This cover continues a light arch along the right top edge of a truck's hood. It holds a stop button and a key switch, and two of the hood's four screws pass through it. 100 a year.

From the front screw, in mm (outboard, back, up):

- Bracket threads, M5: (0, 0, 0) and (0, 40, 0). The cover rests on the bracket.
- Joint to the arch, 157 ahead: outer edge (103, –, –18), shoulder (77, –, 22), crest (–49, –, 31), inner lip (–49, –, –20).
- A lid's edge runs along its inner side, 49 inboard. A side cover's top edge runs 103 outboard, and falls away at the rear end, 174 back.
- Switches for 22.5 holes, 33 outboard: key 120 ahead, stop 64 ahead. Their collars measure 32 and 42. They should sit partly sunk, against knocks from the side.
- An LED band, 30 wide, from 15 ahead to 130 back; its lead enters at (42, 110).

The cover has a curved section that changes along its length, a sunken seat for switches and two deep screw wells. One ABS moulding, 331 mm long with walls of 2.5 to 3 mm, makes all of that at once.

The switches sit in a dish with a flat floor of 48 x 100 mm, about 13 mm below the surface around it. The stop's 42 mm collar keeps 3 mm to each side. The dish's walls flare by 10 degrees. Outside rounds of 4 mm behind it and inside rounds of 1.5 mm keep the wall even where surfaces meet.

Each screw well ends in a 3 mm floor that rests on the bracket, so the screw clamps plastic onto steel and doesn't pull the arch down. The wells taper by 3.6 degrees, because the piece lies tilted by 3 degrees in its mould. For the same reason the upright holes are drilled afterwards: 22.5 mm for the switches, 6.6 for the screws and 8 for the lead. The 6.6 mm holes give the M5 screws room to find their threads.

The part in FreeCAD (millimetres):

```python
"""Right arch tail, in the truck's coordinates: x outboard, y back, z up. The brief's zero, the front screw on the bracket's top, lies at (395, 530, 1514)."""

import FreeCAD as App
import Part
from FreeCAD import Vector
from math import radians, sin, tan

CLEAR = {3: 3.2, 4: 4.5, 5: 5.5, 6: 6.6, 8: 9, 10: 11, 12: 13.5, 16: 17.5}
PANEL_HOLE = 22.5  # IEC 60947-5-1 push buttons
ROOT_R, BACK_R = 1.5, 4  # where a moulding's walls meet: inside and outside
BROW_HALF = 346
TAIL = [(373, 1496, 90, 498, 472, 40, 49, -2), (440, 1502, 90, 498, 474, 39, 46, -2), (515, 1509, 90, 498, 474, 36, 41, 0), (575, 1512, 90, 498, 474, 32, 36, 0),
        (640, 1482, 90, 498, 473, 44, 54, 24), (704, 1440, 90, 498, 470, 60, 78, 62)]
ARCH_WALL = 3
LIGHT_LEADS = [(421, 250, 1528.5), (437, 640, 1529)]
BUTTON_X, BUTTON_Z, START_Y, STOP_Y = 428, 1531, 410, 466
HOOD_SCREWS, HOOD_SEAT, WELL_DRAFT = [(395, 530), (395, 570)], 1514, 3.6


def level(z):
    return App.Placement(Vector(0, 0, z), App.Rotation())


def outline(corners, on):
    """A closed wire through corners (u, v) or (u, v, radius)."""
    points = [Vector(c[0], c[1], 0) for c in corners]
    bends = []
    for k, c in enumerate(corners):
        p = points[k]
        if len(c) > 2:
            r = c[2]
            a = (points[k - 1] - p).normalize()
            b = (points[(k + 1) % len(points)] - p).normalize()
            half = a.getAngle(b) / 2
            middle = p + (a + b).normalize() * (r / sin(half) - r)
            bend = [p + a * (r / tan(half)), middle, p + b * (r / tan(half))]
        else:
            bend = [p]
        bends.append([on.multVec(q) for q in bend])
    edges = []
    for bend, following in zip(bends, bends[1:] + bends[:1]):
        if len(bend) > 1:
            edges.append(Part.Arc(*bend).toShape())
        edges.append(Part.LineSegment(bend[-1], following[0]).toShape())
    return Part.Wire(edges)


def rect(u0, u1, v0, v1, r, on):
    return outline([(u, v, r) for u, v in ((u0, v0), (u1, v0), (u1, v1), (u0, v1))], on)


def drills(d, places):
    """Cylinders that pass through the whole part."""
    return [Part.makeCylinder(d / 2, 200, Vector(x, y, 1400)) for x, y in places]


def beside(path, t):
    """The path that runs t to the left of a path of corners (u, v, radius)."""
    ways = [Vector(b[0] - a[0], b[1] - a[1], 0).normalize() for a, b in zip(path, path[1:])]
    out = []
    for c, a, b in zip(path, [ways[0], *ways], [*ways, ways[-1]]):
        step = Vector(-(a + b).y, (a + b).x, 0) * (t / (1 + a.dot(b)))
        out.append((c[0] + step.x, c[1] + step.y, *(r - t if a.cross(b).z > 0 else r + t for r in c[2:])))
    return out


def band(path, t, on):
    """The section of a bent sheet: one face follows the path, the metal lies to its left."""
    return outline([*path, *reversed(beside(path, t))], on)


def tapered(u0, u1, v0, v1, r, z, depth, draft):
    """A rounded box that narrows by a draft from its plane to a depth."""
    d = abs(depth) * tan(radians(draft))
    return Part.makeLoft([rect(u0, u1, v0, v1, r, level(z)), rect(u0 + d, u1 - d, v0 + d, v1 - d, r - d, level(z + depth))], True, True)


def faired(rows):
    """The rows, with one more on a cubic between each two."""
    first, last = ([3 * a - 3 * b + c for a, b, c in zip(*three)] for three in (rows[:3], rows[:-4:-1]))
    wide = [first, *rows, last]
    return [row for k in range(len(rows) - 1) for row in (rows[k], [(9 * (b + c) - a - d) / 16 for a, b, c, d in zip(*wide[k:k + 4])])] + rows[-1:]


def arch_plane(row):
    y, z, way = row[:3]
    return App.Placement(Vector(0, y, z), App.Rotation(Vector(1, 0, 0), 180 - way))


def arch_path(row, draft=0):
    edge, shoulder, rise, crest, lip = row[3:]
    return [(edge, 0), (shoulder, rise, 30), (BROW_HALF + (crest - lip) * tan(radians(draft)), crest, 9), (BROW_HALF, lip)]


def smooth_loft(wires):
    return Part.makeLoft(wires, True, False, False, 8)


def dish(wall, z, r):
    bowl = tapered(BUTTON_X - 24 - wall, BUTTON_X + 24 + wall, START_Y - 20 - wall, STOP_Y + 24 + wall, 22 + wall, z, 30, -10)
    return bowl.makeFillet(r, [e for e in bowl.Edges if e.CenterOfMass.z < z + 1])


def wells(d, z):
    """Cones that widen upwards from the hood screws' seats."""
    return [Part.makeCone(d / 2, d / 2 + 50 * tan(radians(WELL_DRAFT)), 50, Vector(x, y, z)) for x, y in HOOD_SCREWS]


def moulded_tail():
    rows = faired(TAIL)
    under = smooth_loft([outline([*beside(arch_path(row), ARCH_WALL / 2), (row[3], -30)], arch_plane(row)) for row in rows])
    pockets = []
    for pocket in [dish(2.5, BUTTON_Z - ARCH_WALL, BACK_R), *wells(17, HOOD_SEAT)]:
        pockets += pocket.common(under).Solids
    p = smooth_loft([band(arch_path(row, 0.6), ARCH_WALL, arch_plane(row)) for row in rows])
    p = p.fuse(pockets)

    # The sharp inside edges, where the dish and the wells meet the arch's underside
    roots = [e for e in p.Edges if all(380 < v.Y < 600 and v.Z > 1533 for v in e.Vertexes)]
    p = p.makeFillet(ROOT_R, roots)
    return p.cut([dish(0, BUTTON_Z, ROOT_R), *wells(12, HOOD_SEAT + ARCH_WALL)])


def make_right_arch_tail():
    holes = drills(8, [LIGHT_LEADS[1][:2]])
    holes += drills(PANEL_HOLE, [(BUTTON_X, START_Y), (BUTTON_X, STOP_Y)])
    holes += drills(CLEAR[6], HOOD_SCREWS)
    return moulded_tail().cut(holes)


result = make_right_arch_tail()
Part.show(result)
```
